Fixed on the column, the housing is the frame of an office chair's recline mechanism; from the column's axis and its underside (y rearward, z up) it holds a 39 mm column socket through its floor, a 74.7 mm wide bridge between its walls, a seat plate 74 mm wide over its bearings on an 11.9 mm pin at y 0, z 62, a back carrier 88 mm wide inside on 16 mm bushes with 2 mm outer flanges at y 49, z 21, and buffers, 75 mm long together, on a 10 mm pin at y 94, z 16.2. The carrier's 72 mm wide tongue reaches under the buffers to y 84, and its 5 x 22 mm lock bar at y 137, z 38 must lock at 0, 10 and 20 degrees. The carrier's 11.9 mm drive pin crosses above the walls, at y 91, z 62 with the back upright, and comes down to y 102.5, z 45.2 at 20 degrees, where it must still clear them. A 10 mm lever crosses at z 35.5, limited here to 6 degrees about a fulcrum 66 mm to the right, in a bracket on M4 screws at y ±24, z 26; 1,400 N and 238 Nm from the back act, on 30,000 a year.

Everything turns on cross pins, so the housing is a channel: a floor with two walls that carry the holes. It is stamped from 4 mm S355, which welds to socket and bridge, and is powder coated. The walls stand 75 mm apart inside, to take the seat plate's 74 mm. Outside they measure 83 mm, or 87 over the bush flanges, inside the carrier's 88.

The floor ends at y 66, so the carrier's tongue can come in under the buffers. There the walls' lower edges swell into lobes that keep 15 mm of metal round the stop pin's centre.

Two teeth on each rear edge follow the lock bar's path about the back pivot. The bar lies over, between or under them. Locked, 238 Nm at about 81 mm puts some 1.5 kN on each wall's tooth.

The lever's slot in the left wall fits its 6-degree swing closely and stops it. The slot in the right wall is freer.

CAD program (FreeCAD, mm):

```python
"""Housing."""

import math
import FreeCAD as App
import Part
from FreeCAD import Vector

SHEET = 4
FOLD = 2 * SHEET
HOUSING_HALF = 41.5
SEAT_PIVOT = (0, 62)
BACK_PIVOT = (49, 21)
LOCK_ANGLES = (0, 10, 20)
PIN_HOLE = 12.2
BUSH_D = 16
STOP_PIN = (94, 16.2)
STOP_PIN_D = 10
SOCKET_STEPS = (42, 39, 36)
SOCKET_PLAY = 0.2
BUTTON_TOP = 28
HOUSING_FLOOR = (-36, 66)
STOP_EDGE = 1.5 * STOP_PIN_D
HOUSING_TOP = [(101, 38, 8), (13, 74, 14), (-13, 74, 14), (-44, 44, 10), (-119, 44, 5), (-119, 25, 5)]
LEVER_PLAY = 2.5
LEVER_SWING = 6
ROD_D = 10
ROD_HOLE = 10.8
ROD_CRANK = (-55, -77)
ROD_Z, LEVER_SCREWS = BUTTON_TOP + LEVER_PLAY + ROD_D / 2, [(-24, 26), (24, 26)]
LOCK_AT = (137, 38)
LOCK_THICK = 5
LOCK_PLAY = 0.3
LOCK_WIDTH = 22
LOCK_NOTCH = 7

XZ = App.Rotation(Vector(1, 0, 0), 90)
YZ = App.Rotation(Vector(1, 1, 1), 120)


def outline(workplane, corners):
    """Lines and arcs round corners (x, y, radius), drawn on the workplane."""
    runs = []
    for before, (x, y, radius), after in zip([corners[-1], *corners], corners, [*corners[1:], corners[0]]):
        corner = Vector(x, y, 0)
        into = (corner - Vector(*before[:2])).normalize()
        out = (Vector(*after[:2]) - corner).normalize()
        half = into.getAngle(out) / 2
        reach = radius * math.tan(half) if radius else 0
        middle = corner + (out - into).normalize() * (radius / math.cos(half) - radius) if radius else corner
        runs.append((corner - into * reach, middle, corner + out * reach, radius))
    edges = []
    at = runs[-1][2]
    for start, middle, end, radius in runs:
        edges.append(Part.LineSegment(at, start).toShape())
        if radius:
            edges.append(Part.Arc(start, middle, end).toShape())
        at = end
    face = Part.Face(Part.Wire(edges))
    face.Placement = workplane
    return face


def about_back_pivot(point, degrees):
    """Where a point of the carrier lies when the back is reclined so far."""
    y, z = point[0] - BACK_PIVOT[0], point[1] - BACK_PIVOT[1]
    c, s = math.cos(math.radians(degrees)), math.sin(math.radians(degrees))
    return BACK_PIVOT[0] + y * c + z * s, BACK_PIVOT[1] - y * s + z * c


def lock_teeth():
    """The housing's rear edge. The lock bar lies over its two teeth, between them or under them, so the buffers alone place it at each end."""
    under, over = (LOCK_AT[1] + side * (LOCK_THICK / 2 + LOCK_PLAY) for side in (-1, 1))
    root = LOCK_AT[0] - LOCK_WIDTH / 2 - 2 * LOCK_PLAY
    reach = math.dist((root + LOCK_NOTCH, under), BACK_PIVOT)
    tip = lambda z: BACK_PIVOT[0] + math.sqrt(reach ** 2 - (z - BACK_PIVOT[1]) ** 2)
    gap = [(tip(under), under, 1), (root, under, 0.4), (root, over, 0.4), (tip(over), over, 1)]
    teeth = [(*about_back_pivot((y, z), angle), r) for angle in LOCK_ANGLES[::-1] for y, z, r in gap][2:-2]
    return [(root, FOLD, 1), *teeth, (root - 0.5, HOUSING_TOP[0][1], 1)]


def stop_lobe():
    """The housing's lower edge swells round the stop pin."""
    y, tip = STOP_PIN[0], STOP_PIN[1] - STOP_EDGE * math.sqrt(2)
    return [(y - FOLD + tip, FOLD, SHEET), (y, tip, STOP_EDGE), (y + FOLD - tip, FOLD, SHEET)]


def rod_slot(x, spare):
    """The opening for the height lever in the wall that ends at x."""
    dip = (x - FULCRUM) * math.tan(math.radians(LEVER_SWING))
    y = ROD_HOLE / 2
    bottom, top = ROD_Z - dip - ROD_D / 2 - spare, ROD_Z + ROD_D / 2 + spare
    corners = [(side, z, ROD_D / 2) for side, z in ((-y, bottom), (y, bottom), (y, top), (-y, top))]
    return outline(App.Placement(Vector(0, 0, 0), YZ), corners).extrude(Vector(math.copysign(60, x), 0, 0))


FULCRUM = sum(ROD_CRANK) / 2
HOUSING_WALL = [*((y, FOLD, 0) for y in HOUSING_FLOOR), *stop_lobe(), *lock_teeth(), *HOUSING_TOP]  # should the buffers be overloaded, the drive pin lands on its top edge

# A floor with two walls folded up from it
inner = HOUSING_HALF - SHEET
section = [
    (-HOUSING_HALF, 0, FOLD),
    (HOUSING_HALF, 0, FOLD),
    (HOUSING_HALF, 2 * FOLD, 0),
    (inner, 2 * FOLD, 0),
    (inner, SHEET, SHEET),
    (-inner, SHEET, SHEET),
    (-inner, 2 * FOLD, 0),
    (-HOUSING_HALF, 2 * FOLD, 0),
]
housing = outline(App.Placement(Vector(0, HOUSING_FLOOR[0], 0), XZ), section).extrude(
    Vector(0, HOUSING_FLOOR[1] - HOUSING_FLOOR[0], 0)
)
for x in (-HOUSING_HALF, inner):
    housing = housing.fuse(outline(App.Placement(Vector(x, 0, 0), YZ), HOUSING_WALL).extrude(Vector(SHEET, 0, 0)))
housing = housing.removeSplitter()

# The punches through the floor and walls
housing = housing.cut(Part.makeCylinder((SOCKET_STEPS[1] + SOCKET_PLAY) / 2, SHEET + 2, Vector(0, 0, -1)))
housing = housing.cut(rod_slot(SHEET - HOUSING_HALF, 0.6)).cut(rod_slot(HOUSING_HALF, 0.08))
for d, at in ((PIN_HOLE, SEAT_PIVOT), (BUSH_D, BACK_PIVOT), (STOP_PIN_D, STOP_PIN)):  # H7 for the bushes and the stop pin
    housing = housing.cut(Part.makeCylinder(d / 2, 120, Vector(-60, *at), Vector(1, 0, 0)))
for at in LEVER_SCREWS:
    housing = housing.cut(Part.makeCylinder(4 / 2, 60, Vector(0, *at), Vector(-1, 0, 0)))  # M4

result = housing.removeSplitter()
Part.show(result)
```
